The front of a heater's terminal foot has to be closed so that no finger reaches 230 V and only a tool from behind can open it. Measured from the back plate's rear face (x = 0), the foot's centre (y = 0) and its underside (z = 0), the foot's open edge lies at x = 17, 55 mm wide, and a shell covers its sides above z = 4.6 with inner faces at y = ±25.5 and its top at z = 26; the 2.4 mm plate has windows at y = ±22.9 to 25.3, 11.4 mm high about z = 15, with a ledge 1.5 mm from the rear. Two push buttons, 7.4 mm wide, at y = −16.1 and −4.7, z = 2.7 to 15, front at x = 22, travel 2.5 mm inward and spring back with up to 50 N against shoulders 8.8 mm wide at x = 17, and behind them two metal bars with front faces at x = 13.6 must not come forward at z = 18.3; 30,000 a year.

PA6-GF30 V0 is stiff, flame-retardant and still bends enough for a snap. The cover is injection moulded, parted at x = 17, with two slides for the barbs.

Two arms, 1.5 mm thick and 11 mm wide, reach through the plate. Each barb catches 0.7 mm behind the ledge and lies within the plate, so only a tool from the rear gets at it. The arm bends over 15.7 mm: 1.5 × 1.5 × 0.7 / 15.7² = 0.6% strain, which this material takes.

The button windows are 7.8 mm wide. That leaves 0.2 mm of play a side and stops the 8.8 mm shoulders. A recess round the buttons lets a thumb follow them in.

Just above each window a rib reaches back to x = 13.7, 0.1 mm from the bar, and keeps it in its pocket. Above the shell's lower edge, the cover narrows to pass between the shell's sides.

CAD program (CadQuery, mm):

```python
"""Terminal cover. Here the foot's underside lies at z = 23, not 0; x and y are measured as in the brief."""

import cadquery as cq

TOP, BOTTOM, FOOT_Z, TAB_Z = 184, 49, 23, 27.6
MID = (TOP + BOTTOM) / 2
SIDE = 27.5
NOSE_X = 106
WALL = 1.7
PLAY = 0.2
DRAFT = 0.5
FOOT_X, KNEE_Z, TOE_X = 21.5, 35.5, 18.5  # the foot's front slants back below its knee
FOOT_R = 4
INSIDE = SIDE - 2
BARB = 0.7
SEAM_X, ARM_Z, ARM_W, ARM_T, ARM_LEDGE = 17, 38, 11, 1.5, 1.5
POLE_Y, POLE_PITCH, POLE_WALL = -10.4, 11.4, 2.2
POLES = (POLE_Y - POLE_PITCH / 2, POLE_Y + POLE_PITCH / 2)  # N, L
RECESS_TOP = 40
TOOTH_Z = 35
MULLION_Z = 26
PUSHER_W = 7.4
PUSHER_TOP = 38
BAR_T = 0.8
BAR_X = 12.8
KEEPER_Z = 41.3


def across(x):
    """A workplane across the x axis."""
    return cq.Workplane("YZ", origin=(x, 0, 0))


def span(x, u0, u1, v0, v1, depth):
    """A drafted block on a rectangle between bounds, drawn at x."""
    return (
        cq.Workplane("YZ", origin=(x, (u0 + u1) / 2, (v0 + v1) / 2))
        .rect(abs(u1 - u0), abs(v1 - v0))
        .extrude(depth, taper=1)
    )


def foot_outline(top):
    return (
        cq.Sketch()
        .push([(0, (FOOT_Z + top) / 2)])
        .rect(2 * SIDE, top - FOOT_Z)
        .reset()
        .vertices("<Y")
        .fillet(FOOT_R)
    )


def pole_windows(width, top, radius):
    """Rounded rectangles round both poles, centred on the foot's lower edge."""
    return (
        cq.Sketch()
        .push([(y, FOOT_Z) for y in POLES])
        .rect(width, 2 * (top - FOOT_Z))
        .reset()
        .vertices()
        .fillet(radius)
    )


def before_foot(inset=0):
    """The room in front of the foot and under the shell."""
    return (
        cq.Workplane("XZ", origin=(0, 2 * SIDE, 0))
        .polyline([
            (TOE_X - inset, FOOT_Z),
            (TOE_X - inset, 0),
            (2 * NOSE_X, 0),
            (2 * NOSE_X, BOTTOM),
            (FOOT_X - inset, BOTTOM),
            (FOOT_X - inset, KNEE_Z),
        ])
        .close()
        .extrude(4 * SIDE)
        .edges(cq.selectors.NearestToPointSelector((FOOT_X - inset, 0, KNEE_Z)))
        .fillet(10)
    )


def cover_hollow():
    edge = INSIDE - PLAY - WALL
    top = BOTTOM - PLAY - WALL
    depth = FOOT_X - SEAM_X
    above_poles = span(SEAM_X, -edge, edge, KEEPER_Z + WALL / 2 + PLAY, top, depth)
    beside_poles = span(SEAM_X, POLE_Y + POLE_PITCH + POLE_WALL / 2, edge, TAB_Z, top, depth)
    return above_poles.union(beside_poles).cut(before_foot(WALL))


edge, half = INSIDE - PLAY, POLE_PITCH - POLE_WALL / 2

cover = across(SEAM_X).placeSketch(foot_outline(BOTTOM - PLAY)).extrude(FOOT_X - SEAM_X + 1, taper=1)

# room for the shell's tabs and the wires
for s in (-1, 1):
    cover = cover.cut(span(FOOT_X, s * (edge - 0.08), s * 2 * edge, TAB_Z - PLAY, MID, SEAM_X - FOOT_X))
cover = cover.cut(span(FOOT_X, POLE_Y - half, POLE_Y + half, 0, MULLION_Z, SEAM_X - FOOT_X))

cover = cover.cut(before_foot()).cut(cover_hollow())

# recess round the pushers, with a tooth between them
recess = (
    across(FOOT_X)
    .placeSketch(pole_windows(POLE_PITCH - POLE_WALL + 2 * PLAY, RECESS_TOP, 2.5))
    .extrude(TOE_X - FOOT_X, taper=1)
)
cover = cover.cut(recess).cut(span(FOOT_X, *POLES, FOOT_Z - 1, TOOTH_Z, TOE_X - FOOT_X))

pushers = (
    across(SEAM_X)
    .placeSketch(pole_windows(PUSHER_W + 2 * PLAY, PUSHER_TOP + PLAY, 2.7))
    .extrude(WALL)
)
cover = cover.cut(pushers)

# ribs that keep the bars in their pockets
ribs = (
    across(SEAM_X)
    .pushPoints([(y, KEEPER_Z) for y in POLES])
    .rect(PUSHER_W, WALL)
    .extrude(BAR_X + BAR_T + 0.1 - SEAM_X, taper=1)
)
cover = cover.union(ribs)

# barbed arms
arms = (
    across(SEAM_X)
    .pushPoints([(s * (edge - ARM_T / 2), ARM_Z) for s in (-1, 1)])
    .rect(ARM_T, ARM_W)
    .extrude(0.1 - SEAM_X, taper=DRAFT)
)
barbs = (
    cq.Workplane("XY", origin=(0, 0, ARM_Z - ARM_W / 2 + 0.5))
    .polyline([
        (0.1, edge - 0.5),
        (ARM_LEDGE - PLAY, edge - 0.5),
        (ARM_LEDGE - PLAY, edge + BARB),
        (1, edge + BARB),
        (0.1, edge - PLAY),
    ])
    .close()
    .extrude(ARM_W - 1)
    .mirror("XZ", union=True)
)
cover = cover.union(arms).union(barbs)

result = cover
```
